Drive wheel for a 1.1 kg classroom rover, two to a robot, 200 a year. The axle's centre is 33 mm above the floor. Measured outward from the wheel's inner face: a 14 mm collar on the axle stops the wheel at 0; the axle is 9.55 mm square, with its corners rounded to a radius of 6.4 mm, as far as 12.5 mm; and a fixed bearing block begins at 14 mm. Frame rods pass 13 mm above and below the axle; they and the motor's holder leave free the space from 2.5 mm inside the inner face to 17 mm outside it. The wheel carries up to 7 N, when the robot's arm is stretched out over its side, and the motor stalls at 0.08 N m. It runs on smooth floors and table tops. Pupils press it on by hand. A skid on the frame allows it to sink no more than 1 mm as it rolls.

A radius of 33 mm puts the wheel on the floor, and 13 mm of width leaves 1 mm to the bearing block. I print it in PETG in one piece, without a tyre. The tread has 14 lobes with rounded notches between them. Over a notch the wheel rests on two lobe corners, rounded to 4 mm, and sinks (33 - 4) x (1 - cos 9.1°) = 0.4 mm, within the limit. The hub's 9.5 mm square socket presses on the axle and carries the torque on its flats, 11 mm long, with a lead-in at each end. At the socket's corners the hub is still 1.8 mm thick. Three spiral spokes, 3.2 mm wide, lie 3 mm behind the rim's outer face and flush with the inner one. That flush side lies on the print bed, so the spokes need no support and the tread comes out round.

The model, in build123d:

```python
"""Wheel."""

import math
from build123d import *

SOCKET = 9.5
LEAD_IN = 0.4
WHEEL_R = 33
WHEEL_W = 13
LOBES, NOTCH_W, NOTCH_DEPTH = 14, 7.2, 3
LOBE_ROUND, NOTCH_ROUND, WHEEL_CHAMFER = 4, 1, 0.8
RIM_R, HUB_R, SPOKES, SPOKE_W = 25, 8.5, 3, 3.2
SPOKE_SPIRAL = [(6, 80), (16.5, 8), (28, -7)]  # radius and angle
SPOKE_BACK, DISH_R = 3, 20  # the spokes lie so far behind the rim's outer face, and rise to it from this radius
RIM_ROUND, HUB_ROUND, HUB_WELL_R, HUB_WELL = 3, 1.5, 7, 2


def square_socket(depth, through=False):
    """The room in a square socket whose mouth is at z = 0, with its lead-in."""
    mouth = SOCKET + 2 * LEAD_IN
    levels = [(0, mouth), (LEAD_IN, SOCKET)] + ([(depth - LEAD_IN, SOCKET), (depth, mouth)] if through else [(depth, SOCKET)])
    with BuildPart() as p:
        for z, size in levels:
            with BuildSketch(Plane.XY.offset(z)):
                Rectangle(size, size)
        loft(ruled=True)
    return p.part


with BuildPart() as p:
    with BuildSketch() as s:
        Circle(WHEEL_R)
        with PolarLocations(WHEEL_R, LOBES):
            Polygon((-NOTCH_DEPTH, 0), (NOTCH_DEPTH, -NOTCH_W), (NOTCH_DEPTH, NOTCH_W), align=None, mode=Mode.SUBTRACT)
        fillet([v for v in s.vertices() if math.hypot(v.X, v.Y) > WHEEL_R - 0.1], LOBE_ROUND)
        fillet([v for v in s.vertices() if math.hypot(v.X, v.Y) < WHEEL_R - NOTCH_DEPTH + 0.1], NOTCH_ROUND)
    extrude(amount=WHEEL_W)
    chamfer(p.edges().group_by(Axis.Z)[0] + p.edges().group_by(Axis.Z)[-1], WHEEL_CHAMFER)
    with BuildSketch() as windows:
        Circle(RIM_R)
        Circle(HUB_R, mode=Mode.SUBTRACT)
        for k in range(SPOKES):
            spiral = [Vector(r, 0).rotate(Axis.Z, turn + 360 * k / SPOKES) for r, turn in SPOKE_SPIRAL]
            SlotArc(Edge.make_three_point_arc(*spiral), SPOKE_W, mode=Mode.SUBTRACT)
        fillet([v for v in windows.vertices() if math.hypot(v.X, v.Y) > RIM_R - 0.1], RIM_ROUND)
        fillet([v for v in windows.vertices() if math.hypot(v.X, v.Y) < HUB_R + 0.1], HUB_ROUND)
    extrude(amount=WHEEL_W, mode=Mode.SUBTRACT)
    with BuildSketch(Plane.XZ):
        Polygon((HUB_R, WHEEL_W), (HUB_R, WHEEL_W - SPOKE_BACK), (DISH_R, WHEEL_W - SPOKE_BACK), (RIM_R - 0.5, WHEEL_W), align=None)
    revolve(axis=Axis.Z, mode=Mode.SUBTRACT)
    with Locations((0, 0, WHEEL_W)):
        Hole(HUB_WELL_R, HUB_WELL)
    add(square_socket(WHEEL_W - HUB_WELL, through=True), mode=Mode.SUBTRACT)

result = p.part
```
